- Plain bearing between a turning wheel hub and a fixed 8 mm stainless pin. One sits at each end of the hub.
- Datum: the end face of the hub.
- Hub bore: 14.00 mm at the face, narrowing inward by 0.55° per side, 17.5 mm deep to its middle. The hub's face is 20.4 mm across at the inner end; at the outer end it is the floor of a recess 27.8 mm across.
- Next to the face stands a fixed 14 mm shoulder, 2.3 mm away at one end of the hub and 2.4 mm at the other. The wheel may touch either.
- Load: about 120 N standing, when the robot is set down on one wheel. In use a few newtons at up to 40 rpm.
- Runs in pool water with fine sand, without grease or seals.
- 160,000 a year.

Without grease or seals, the bush has to run on water alone, so I use acetal: it slides well on stainless steel and hardly swells. The bore is 8.3 mm at the flange. That 0.3 mm of play lets fine sand wash through instead of jamming.

The sleeve is 10 mm long, but its bore widens toward the tail by 0.01 mm per side for each millimetre, so the pin bears only beside the flange. On a patch of roughly 3 x 3 mm, 120 N makes 13 MPa, still far below the 60 MPa or so at which acetal yields. The sleeve's outside follows the hub's 0.55° taper and is 0.06 mm larger in diameter, so it grips along its whole length, and a chamfered tail starts it straight.

A 2 mm flange, 19 mm across, takes the side thrust and leaves 0.3 or 0.4 mm to the shoulders. One core pin forms the bore from the tail, which is therefore slightly wider there. The tightest part lies at the flange, so the two bushes of a hub guide the wheel at its far ends.

CAD program (build123d, mm):

```python
"""Wheel bush. One is pressed into each end of a hub; z = 0 is under the flange."""

import math
from build123d import *

SEAT_DRAFT = 0.55
HUB_D = 20
BUSH_D, BUSH_L, BUSH_FLANGE = 14, 10, 2
AXLE_D = 8
AXLE_PLAY = 0.3


def tan(degrees):
    return math.tan(math.radians(degrees))


def outline(points, plane=Plane.XY):
    """A polygon on a plane; a third number rounds that corner."""
    face = Face(Wire.make_polygon([p[:2] for p in points]))
    for x, y, r in (p for p in points if len(p) > 2):
        face = face.fillet_2d(r, [min(face.vertices(), key=lambda v: math.hypot(v.X - x, v.Y - y))])
    return plane * (face if face.normal_at().Z > 0 else -face)


def half_section(points):
    """Radius and height of a round piece."""
    return outline(points, Plane.XZ)


r, bore, flange, taper = BUSH_D / 2 + 0.03, (AXLE_D + AXLE_PLAY) / 2, HUB_D / 2 - 0.5, BUSH_L * tan(SEAT_DRAFT)
with BuildPart() as bush:
    revolve(half_section([(bore, BUSH_FLANGE - 0.5), (bore + 0.5, BUSH_FLANGE), (flange, BUSH_FLANGE), (flange, 0), (r, 0),
                          (r - taper, 0.6 - BUSH_L), (r - 0.6, -BUSH_L), (bore + 1.2 * taper, -BUSH_L)]), Axis.Z)

result = bush.part
```
